Nylon track wheels, 36 mm wide and at least 120 mm across, need a core that is moulded in and holds a sealed bearing of 47 mm outside diameter and 20.6 mm width in the wheel's middle plane. The bearing goes in from the outer side and must withstand 6 kN radially and about 1.8 kN sideways when the robot turns; a 47 mm sealing cap is then pressed 5 mm deep into the same end. Wet mud is the normal surrounding, and 4,800 cores are used a year.

Nylon creeps under a press fit, so the bearing needs a seat that keeps its size. I turn the core from 6061-T6 tube, which is light and leaves little to cut away.

The bore is 46.97 mm, a light press on the bearing. On the inner side a shoulder with a 41 mm opening stops the outer ring; its 412 mm² take 1.8 kN at about 4 MPa. On the outer side a groove of 49.5 mm diameter and 1.85 mm width takes a standard circlip. The bore runs on at the same diameter to the end, so it also holds the cap. Seat, shoulder and groove are cut in one chucking, which keeps them true to each other.

Outside, the core is 56 mm across, with a band of 59 mm, 12 mm wide, round its middle. The nylon closes over the band's sloping flanks, so the core cannot slide out sideways.

CAD program (CadQuery, mm):

```python
"""Wheel insert. Moulded into a wheel; holds its bearing between a shoulder and a circlip."""

import cadquery as cq

WHEEL_W = 36
INSERT_D = 56
INSERT_BAND = (59, 12)
SEAT_D = 47
BEARING_W = 20.6
SHOULDER_D = 41
CLIP_GROOVE = (49.5, 1.85)
BORE_FIT = 0.03


def turned(*corners):
    """A body of revolution about z through (diameter, z) corners."""
    return cq.Workplane("XZ").polyline([(d / 2, z) for d, z in corners]).close().revolve(360, (0, 0), (0, 1))


def insert_outside():
    """Its corners; the band keys it into the wheel."""
    band, wide = INSERT_BAND
    upper = [(band, wide / 2), (INSERT_D, (wide + band - INSERT_D) / 2), (INSERT_D, WHEEL_W / 2)]
    return [(d, -z) for d, z in upper[::-1]] + upper


half, seat, ring = WHEEL_W / 2, SEAT_D - BORE_FIT, BEARING_W / 2
groove_d, groove_w = CLIP_GROOVE

body = turned(
    (SHOULDER_D, -half),
    *insert_outside(),
    (SEAT_D + 1, half),
    (seat, half - 1),
    (seat, -ring),
    (SHOULDER_D, -ring),
)
groove = cq.Workplane("XY").workplane(offset=ring).circle(groove_d / 2).extrude(groove_w)

result = body.cut(groove)
```
